Beginners fly this 30 g hexacopter into walls at 2 m/s. One guard on each side keeps three rotors clear of a flat wall, and comes off by hand. Datum: the floor under the rotor centre, y toward the guarded side, millimetres.
- Rotor axes: 37.5 radius, at 30°, 90° and 150°.
- Propellers: 33 across, blades sweeping z 22.6 to 24.7. They are fitted after the guard.
- Collars to hold on to: 8 across, z 17.4 to 20.6, narrowing upward by 0.8° a side.
- At each collar's foot is a slot, 1 deep, 42° wide, out to radius 4.8. The slots face 63°, 90° and 117° in the same order.
- Each collar has two windows, 1.5 wide, with their tops at z 19.5, 90° either side of the slot.
- The tray allows 67 from the centre in x and y, and z 30.
- 200,000 a year.

It has to bend in a crash and spring over three collars, so I choose nylon 6, moulded in one piece.

The rail, 2.4 x 1.4 mm, follows the three rotors about 3 mm or more outside their tips. It reaches y 60.6 and x ±54.6, past the blades' 54 and 49, so a flat wall meets the rail first.

Six struts, 2.4 mm wide and 2 mm thick, carry it. They run about 2 mm under the blades and crank up to the rail only beyond the tips.

The crash sets these sizes. Side on, 30 g at 2 m/s bring 60 mJ, or 63 with the weight that the sizes add, and the rail can give only 6.6 mm before the wall reaches the blades, so the push must rise to about 19 N. It comes 6 to 7 mm above the struts' middle, and the two nearest the wall may have to take it all. Struts of 1.7 x 1.1 mm would yield at about 2.5 N each (nylon in room air, 45 MPa): 15 N even if all six shared it equally. At 2.4 x 2 mm each holds 45 x 2.4 x 2² / 6 / 6.8 = 10.6 N, and two hold 21 N. The rail spans 25 mm between those two, and 19 N in its middle bend it with 19 x 25 / 8 = 59 N mm: at 2.4 x 1.4 mm it holds 60, at 1.5 x 0.9 mm only 15.

A guard that gives less than 6.6 mm at that push yields, and goes on giving at much the same push. The wall still stops short of the blades, but the guard may keep a bend. The struts also bow upward, toward the blades. And the push tips the guard: it comes 7.3 mm above the rings' middle, and the outer two rings lie 18.75 mm nearer the body, so it lifts the middle ring with 19 x 7.3 / 18.75 = 7.4 N, not far below the 9 N or so at which the nibs let go. So before the mould is cut, a guard of this size must be flown into a wall, side on and nose first, with the propellers turning, and its rings must stay on.

A guard weighs about 1.4 g, twice as much as with the slimmer sizes. The pair brings the aircraft to about 31.4 g, which takes some 7% more power to hover.

Each ring is open by 3.6 mm toward the body so that it can spread, and its bore is 0.04 mm under the collar's size. A 36° key in the slot stops it turning. Two nibs snap into the windows, and their 45° backs let a firm pull release them. The three propellers must come off first: a ring has to rise 3.2 mm to leave its collar, and it meets the blades after about 2 mm, however they are turned.

The shape is the same fore and aft, so a half turn makes the left guard into the right one, and one mould makes both.

The model, in build123d:

```python
"""Guard."""

import functools
import math
from itertools import accumulate
from build123d import *

BORE_DRAFT = math.tan(math.radians(0.8))
ROTOR_CIRCLE = 37.5
PODS = {"front": (150, 358, 117), "middle": (90, 249, 90), "rear": (30, 180, 63)}  # right side: bearing of the pod, of its arm, of its guard key
POD_SHOULDER = 17.4
COLLAR_D = 8
KEY_ARC, KEY_R = 42, 4.8
VENT_BEARINGS = (90, 270)
RAIL = [(0, 59.4), (6.2, 58.3), (12.4, 54.6), (16.4, 50), (19.8, 45.1), (23.6, 41.5), (29, 40.6), (35, 40.3), (40.2, 39.2), (45.3, 36.3), (49.4, 32), (52.1, 27.1), (53.4, 22.5)]
RAIL_W, RAIL_H, RAIL_Z = 2.4, 1.4, 25.6
RING_D, RING_GAP, RING_TIGHT, RING_TOP = 9.8, 3.6, 0.04, 20.5
NIB_W, NIB_R, NIB_H, NIB_TIP = 1, 3.6, 0.55, 19.05
STRUT_SPREAD, STRUT_W, STRUT_T, STRUT_CRANK = 36, 2.4, 2, 2.8  # two struts hold the 19 N of a crash at 2 m/s
UP = (0, 0, 1)


def polar(radius, angle):
    return Vector(radius * math.cos(math.radians(angle)), radius * math.sin(math.radians(angle)))


def pod_place(pod, side=1, facing="arm"):
    """On a pod's axis at the floor, with x toward its arm or its guard key."""
    bearing, arm, key = PODS[pod]
    return Location(polar(ROTOR_CIRCLE, side * bearing), (0, 0, side * {"arm": arm, "key": key}[facing]))


def turned(profile, arc=360, edges=()):
    """A profile of (r, z) revolved about z, centred on +x; edges are (corner number, radius)."""
    with BuildPart() as body:
        with BuildSketch(Plane.XZ.rotated((0, 0, -arc / 2))) as section:
            Polygon(*profile, align=None)
            for corner, radius in edges:
                fillet(section.vertices().sort_by_distance(Vector(profile[corner]))[0], radius)
        revolve(axis=Axis.Z, revolution_arc=arc)
    return body.part


def collar_r(z):
    return COLLAR_D / 2 - BORE_DRAFT * (z - POD_SHOULDER)


@functools.cache
def rail_line(spread=0):
    """The right guard's rail in plan, moved outward by spread."""
    spots = [Vector(x, y) for x, y in [*RAIL[:0:-1], *((-x, y) for x, y in RAIL)]]
    steps = [0, *accumulate((b - a).length for a, b in zip(spots, spots[1:]))]
    line = Edge.make_spline(spots, parameters=steps)
    return Edge.make_spline([p + line.tangent_at(p).cross(Vector(0, 0, spread)) for p in spots], parameters=steps)


def struts():
    """Each strut's upright plane through its pod's axis, and how far out it meets the rail."""
    for bearing, _, key in PODS.values():
        for angle in (key - STRUT_SPREAD, key + STRUT_SPREAD):
            axis, way = polar(ROTOR_CIRCLE, bearing), polar(1, angle)
            meets = rail_line().closest_points(Edge.make_line(axis + way * 15, axis + way * 25))[0]
            yield Plane(axis, x_dir=way, z_dir=way.cross(Vector(0, 0, 1))), (meets - axis).length


def strut_profile(reach):
    """Underside outward, then the back inward: the strut passes under the blades and cranks up to the rail."""
    root, low, inner = RING_D / 2 - 0.4, RING_TOP - STRUT_T, reach - RAIL_W / 2 - 0.25
    knee = RING_TOP + STRUT_CRANK - 0.4
    bend = 0.4 * STRUT_T  # keeps the full thickness round both bends
    under = [(root, low), (inner - STRUT_CRANK + 0.35 + bend, low), (inner + STRUT_T + 0.1, knee - bend), (inner + STRUT_T + 0.25, RAIL_Z + RAIL_H / 2)]
    back = [(inner + 0.12, RAIL_Z + RAIL_H / 2), (inner, knee), (inner - STRUT_CRANK + 0.35, RING_TOP), (root, RING_TOP)]
    return under, back


def guard_ring():
    """An open ring that springs over a collar. Its key, toward +x, enters the slot in the pod's shoulder, and two nibs snap into the collar's windows."""
    low, bore = POD_SHOULDER, COLLAR_D / 2 - RING_TIGHT / 2
    with BuildPart() as ring:
        add(turned([(bore, low), (RING_D / 2 - 0.05, low), (RING_D / 2, RING_TOP), (collar_r(RING_TOP) - RING_TIGHT / 2, RING_TOP)], 360 - 2 * math.degrees(math.asin(RING_GAP / COLLAR_D))))
        add(turned([(bore + 0.24, low - 0.7), (KEY_R - 0.2, low - 0.7), (KEY_R - 0.12, low), (bore + 0.16, low)], KEY_ARC - 6))
        for angle in VENT_BEARINGS:  # a 25 degree lead-in and a 45 degree back, so a ring pulls off with about 9 N
            with BuildSketch(Plane.XZ.rotated((0, 0, angle))):
                Polygon((NIB_R, NIB_TIP - 0.2), (NIB_R + NIB_H, NIB_TIP - 1.4), (NIB_R + NIB_H, NIB_TIP + NIB_H), (NIB_R, NIB_TIP), align=None)
            extrude(amount=NIB_W / 2, both=True)
    return ring.part


with BuildPart() as guard:
    path = Pos(0, 0, RAIL_Z + RAIL_H / 2) * rail_line()
    with BuildSketch(Plane(path @ 0, x_dir=UP, z_dir=path % 0)):
        RectangleRounded(RAIL_H, RAIL_W, 0.25)
    sweep(path=path)
    with Locations(*[pod_place(pod, 1, "key") for pod in PODS]):
        add(guard_ring())
    for plane, reach in struts():
        under, back = strut_profile(reach)
        with BuildSketch(plane):
            Polygon(*under, *back, align=None)
        extrude(amount=STRUT_W / 2, both=True)

result = guard.part
```
